We need the top plate of a passive vibration isolation table, 2,000 a year. It carries an instrument of 5 to 20 kg whose feet spread over up to 300 x 400 mm, and that area must be plain and flat to 0.1 mm. The plate is also the table's ballast, so aim for 11 to 14.5 kg.

Take the underside as datum. Four round feet stand under it, centred on a 275 x 375 mm rectangle about the middle. Each foot has a boss 40.6 mm across that rises 22.5 mm above the datum and is glued in. A flat shoulder round it, 54 mm across, carries the weight. The boss itself must carry none.

One long side takes a 52 x 18 mm label. Stay within 400 x 500 mm and 35 mm of height. The plate is wiped with water, detergent or alcohol.

The plate has to be heavy, flat and rustproof, which suits granite. A sawn blank is profiled and pocketed with wet diamond tools, then lapped and polished. At 350 x 450 x 30 mm it holds 4.6 litres of stone, about 12.9 kg at 2.8 kg per litre, or 13.3 kg if the stone is as dense as 2.9.

Each boss gets a round blind pocket, 41 mm across and 23 mm deep. That leaves 0.2 mm a side for glue and 0.5 mm above the boss, so the load stays on the shoulder. The top surface remains unbroken, with 7 mm of stone over the pocket. A full 196 N on a 10 mm instrument foot there gives roughly 5 MPa of bending. Granite bears that at rest, but not a hard drop.

The pockets keep 17 mm of stone to the sides. The top edges are rounded to 5 mm, the upright corners to 2 mm, and the bottom edges have a 1 mm chamfer, because sharp stone edges chip. There are no threads in the stone.

The model, in FreeCAD:

```python
"""Slab."""

import FreeCAD as App
import Part
from FreeCAD import Vector

SLAB_W, SLAB_L, SLAB_T = 350, 450, 30
EDGE_R, CORNER_R, ARRIS = 5, 2, 1
FOOT_X, FOOT_Y = 275, 375
POCKET_D, POCKET_H = 41, 23
FEET = [(sx * FOOT_X / 2, sy * FOOT_Y / 2) for sx, sy in ((1, -1), (1, 1), (-1, 1), (-1, -1))]

block = Part.makeBox(SLAB_W, SLAB_L, SLAB_T, Vector(-SLAB_W / 2, -SLAB_L / 2, 0))

top_edges = [e for e in block.Edges if e.CenterOfMass.z > SLAB_T - 0.01]
slab = block.makeFillet(EDGE_R, top_edges)
bottom_edges = [e for e in slab.Edges if e.CenterOfMass.z < 0.01]
slab = slab.makeChamfer(ARRIS, bottom_edges)

upright_edges = [e for e in block.Edges if abs(e.CenterOfMass.z - SLAB_T / 2) < 0.01]
slab = slab.common(block.makeFillet(CORNER_R, upright_edges))

pockets = [Part.makeCylinder(POCKET_D / 2, POCKET_H, Vector(x, y, 0)) for x, y in FEET]
slab = slab.cut(pockets).removeSplitter()

result = slab
Part.show(result)
```
